This plate closes a delivery robot's power compartment and carries the body above it. Datum: middle axle, on the centre line; y runs to the tail.

- Sits on a gasketed rim, 380 x 655 mm, centred at y 15. M5 screws come from below at x ±178, y -290, -165, -45, 80, 205, 322.
- Two aluminium box tubes, 20 x 20 x 300 mm, are bonded across its underside at y -275 and 305.
- Fourteen M5 pillars stand on it: (±166, -190), (±166, 0), (±166, 190), (±92, -203), (±90, 209), (±116, -118), (±112, 150).
- The four last carry the payload: 300 N over bumps.
- A fanless 30 W computer, M4 at (±72, 130), and a circuit board, M3 at x 0 and ±60, y -175 and -95.
- Looms pass in grommets for 26 mm holes at (-92, -130) and (96, 130).
- Fuses and plugs below, within x -90 to 25 and y -65 to 55, must be reachable with the deck in place.
- 100 a year.

The computer has no fan, so the deck must take its heat: aluminium, then, and flat. I use 2.5 mm 5052 sheet, cut by laser to the rim's 380 x 655 mm with 4 mm corners. No bend is needed: at the ends, where the screws stand 356 mm apart, the two bonded tubes keep the sheet down on its gasket.

The payload's pillars bring 75 N each, up to 66 mm in from the rows of edge screws. Over a strip 150 mm wide that is 75 x 66 / 156 mm³ = 32 MPa, well within this alloy.

No joint needs a tool on both sides, because the holes are sized for pressed-in hardware: 6.4 mm for the edge nuts, 5 for the pillar studs, 4 for the M4 studs and 4.2 for the board's standoffs.

A window of 128 x 130 mm, with 12 mm corners, opens on the fuses and plugs. Four stud holes round it take a cover. Two 26 mm holes take the loom grommets.

Hands reach through the window to the fuses and plugs, and edges straight from the laser would be sharp enough to cut them. A 0.3 mm chamfer therefore breaks the edges on both faces, round the window and round the plate's outline.

The part in build123d (millimetres):

```python
"""Deck. x and y run from the middle axle, as in the brief; z = 0 is the plate's underside."""

import math
from build123d import *

sheet = 2.5
edge_break = 0.3  # chamfer on the cut edges that a hand meets
deck_w = 380
tub_front = -310
tub_rear = 340
board_inset = 5
fuse_window, fuse_window_at, fuse_cover_lap = (128, 130, 12), (-32, -5), 12
computer_at = (0, 130)
computer_ears = 144
control_board_size, control_board_at = (130, 90), (0, -135)
tub_l = tub_rear - tub_front
tub_y = (tub_front + tub_rear) / 2
deck_l = tub_l + 2 * sheet


def grid(dx, dy, at=(0, 0)):
    """The corners of a rectangle, or the ends of a line if one size is 0."""
    return [(at[0] + x, at[1] + y) for x in sorted({-dx / 2, dx / 2}) for y in sorted({-dy / 2, dy / 2})]


def both_sides(spots):
    return [(side * x, y) for side in (-1, 1) for x, y in spots]


deck_spots = both_sides([(178, y) for y in (-290, -165, -45, 80, 205, 322)])
fuse_cover_spots = grid(fuse_window[0] + fuse_cover_lap, fuse_window[1] + fuse_cover_lap, fuse_window_at)
deck_stud_spots = grid(computer_ears, 0, computer_at) + fuse_cover_spots
grommet_spots, grommet_hole = [(-92, -130), (96, 130)], 26
band_spots = both_sides([(166, y) for y in (-190, 0, 190)])
post_spots = both_sides([(92, -226), (90, 232)])
body_spots = band_spots + [(x, y - math.copysign(23, y)) for x, y in post_spots]
floor_cover_spots = both_sides([(116, -118), (112, 150)])  # the four pillars that carry the payload
pillar_spots = body_spots + floor_cover_spots


def board_spots(size, at=(0, 0)):
    dx, dy = (s - 2 * board_inset for s in size)
    return grid(dx, dy, at) + grid(0, dy, at)


UNDER = (Align.CENTER, Align.CENTER, Align.MAX)


def pad(w, l, r, z0, z1, at=(0, 0), mode=Mode.ADD):
    with BuildSketch(Plane.XY.offset(z0)) as outline:
        with Locations(at):
            RectangleRounded(w, l, r)
    extrude(outline.sketch, z1 - z0, mode=mode)


def on(plane, spots):
    """Places on a plane, or on the level z = plane."""
    base = Pos(0, 0, plane) if isinstance(plane, (int, float)) else plane.location if isinstance(plane, Plane) else plane
    return [base * Pos(*spot) for spot in spots]


def holes(places, d, depth, above=0):
    with Locations(*[place * Pos(0, 0, above) for place in places]):
        Cylinder(d / 2, depth + above, align=UNDER, mode=Mode.SUBTRACT)


with BuildPart() as deck:
    pad(deck_w, deck_l, 4, 0, sheet, (0, tub_y))
    pad(*fuse_window, 0, sheet, fuse_window_at, Mode.SUBTRACT)
    chamfer(deck.edges().filter_by(Plane.XY), edge_break)  # before the holes, so only the outline and the window get it
    for spots, d in ((deck_spots, 6.4), (pillar_spots, 5), (deck_stud_spots, 4), (board_spots(control_board_size, control_board_at), 4.2), (grommet_spots, grommet_hole)):
        holes(on(sheet, spots), d, sheet)

result = deck.part
```
